We need a hinge pin for the leg joints of a motion platform. The outer part is a fork, 38 mm wide over its two cheeks, with a 21.2 mm slot and 14 mm bores. Between the cheeks swings an eye 19 mm wide, on two PTFE-lined bushes of 14 mm bore. The swings are slow, up to about 60°, and go on for hours a day in dry, slightly dusty rooms without added grease.

The leg loads the joint with up to 4.1 kN, pushing and pulling, and play at the pin is felt at the platform. Fitters must be able to take the pin out with hand tools. Quantity: 900 a year.

PTFE-lined bushes last only on a hard, smooth shaft, so the pin is turned from 16MnCr5, case-hardened and ground. The shank is masked when the rest is zinc-plated.

It is ground to 13.97 mm, which leaves 0.03 mm in the bores. With the load spread over the eye, the pin bends by 2,040 N × (14.8 − 4.75) mm = 20.5 N m. That is 77 MPa, low for this steel.

A 19 mm head stops one end. The other has a 12 mm groove for a standard E-clip, which comes off with a screwdriver. The groove starts 39.7 mm under the head: 38 mm of fork, a 1.5 mm washer and 0.2 mm of play. Behind the groove, 2.5 mm of shank backs the clip.

An undercut under the head lets it seat flat, and a 1 mm chamfer leads the pin through the bushes.

The part in build123d (millimetres):

```python
"""Joint pin."""

from build123d import *

LEAD_IN = 0.5  # chamfer on the head's edge; the pin's end gets twice as much
UNDERCUT_W, UNDERCUT_H = 1.5, 0.3  # at a shoulder that must seat flat
PIN_D, PIN_HEAD_D, PIN_HEAD_H, PIN_PLAY = 14, 19, 1.5, 0.2
PIN_RUN = 0.03  # ground to f7: a leg's three pins give 0.18 of lost motion
PIN_GROOVE_D = 12
PIN_GROOVE_W = 1.4
PIN_TIP = 2.5
PIN_WASHER = (PIN_D, 26, 1.5)  # ISO 6525
JOINT_W = 38


def chamfered(points):
    """The corners of an outline; a third number breaks that corner by so much."""
    out = []
    for k, (r, z, *size) in enumerate(points):
        if not size:
            out.append((r, z))
            continue
        for other in (points[k - 1], points[(k + 1) % len(points)]):
            way = (Vector(other[:2]) - Vector(r, z)).normalized() * size[0]
            out.append((r + way.X, z + way.Y))
    return out


def half_section(points):
    """Half of a turned piece's section, from (radius, z) corners."""
    with BuildSketch(Plane.XZ) as section:
        Polygon(*chamfered(points), align=None)
    return section.sketch


def undercut(radius, shoulder, side):
    """Corners, by rising z, of the undercut on a journal that lies above (1) or below (-1) its shoulder."""
    end = shoulder + side * UNDERCUT_W
    return [(radius - UNDERCUT_H, shoulder), (radius - UNDERCUT_H, end), (radius, end)][::side]


PIN_GROOVE_Z = JOINT_W + PIN_WASHER[2] + PIN_PLAY
PIN_L = PIN_GROOVE_Z + PIN_GROOVE_W + PIN_TIP


def pin_section():
    r = (PIN_D - PIN_RUN) / 2
    return [(0, -PIN_HEAD_H), (PIN_HEAD_D / 2, -PIN_HEAD_H, LEAD_IN), (PIN_HEAD_D / 2, 0), *undercut(r, 0, 1),
            (r, PIN_GROOVE_Z), (PIN_GROOVE_D / 2, PIN_GROOVE_Z), (PIN_GROOVE_D / 2, PIN_GROOVE_Z + PIN_GROOVE_W),
            (r, PIN_GROOVE_Z + PIN_GROOVE_W), (r, PIN_L, 2 * LEAD_IN), (0, PIN_L)]


with BuildPart() as pin:
    revolve(half_section(pin_section()), Axis.Z)

result = pin.part
```
